A riveting spindle is clamped in the 60 mm thick boss of a C-frame by a ring nut in front; this part is what the boss is drawn against from behind. It sits on the spindle's nose, on a cylinder of 70.92 mm that starts at a flange of 85 mm and is 22 mm long. The frame's rear face must lie 24 mm from that flange. A cover of 93 mm outside and 85.1 mm bore surrounds the flange, ends 0.1 mm short of its face and has to come off forwards for repairs. The ring nut's pull should exceed the ram's greatest thrust of 66 kN. Nothing here may be wider than 105 mm. We build 400 spindles a year.

The cover can only come off forwards if nothing wider than its 85.1 mm bore is fixed to the nose. The stop for the frame is therefore a loose ring that slips on, with a bore of 71 mm for the 70.92 mm seat.

It is turned from C45 tube and blackened. At 24 mm it is 2 mm longer than its seat, so the frame bears on the ring and never on the step of the nose. The outside is 93 mm, flush with the cover.

The smallest contact is with the flange, between 72.6 and 84.4 mm across after the chamfers. That is 1,455 mm², and 66 kN, the least that the nut may pull, gives 45 MPa. Twice that pull gives 91 MPa, which plain C45 still carries without hardening. The larger chamfers, 1.5 mm, are at the frame's end.

The part in FreeCAD (millimetres):

```python
"""Collar. It slips on, so that the wrap cover can come off; in service the ring nut clamps the C-frame against it."""

import FreeCAD as App
import Part
from FreeCAD import Vector

EDGE = 0.5
COLLAR_D, COLLAR_H, COLLAR_BORE = 93, 24, 71


def half_section(shape):
    """The sketch that a turned piece is revolved from."""
    outside, inside = shape
    points = [Vector(d / 2, 0, z) for d, z in outside + inside[::-1]]
    return Part.Face(Part.makePolygon(points + points[:1]))


# Corners (diameter, height) of the outside and the bore, with their chamfers
COLLAR = (
    [(COLLAR_D - 2 * EDGE, 0), (COLLAR_D, EDGE), (COLLAR_D, COLLAR_H - 1.5), (COLLAR_D - 2 * 1.5, COLLAR_H)],
    [(COLLAR_BORE + 2 * 0.8, 0), (COLLAR_BORE, 0.8), (COLLAR_BORE, COLLAR_H - 1.5), (COLLAR_BORE + 2 * 1.5, COLLAR_H)],
)

result = half_section(COLLAR).revolve(Vector(0, 0, 0), Vector(0, 0, 1), 360)
Part.show(result)
```
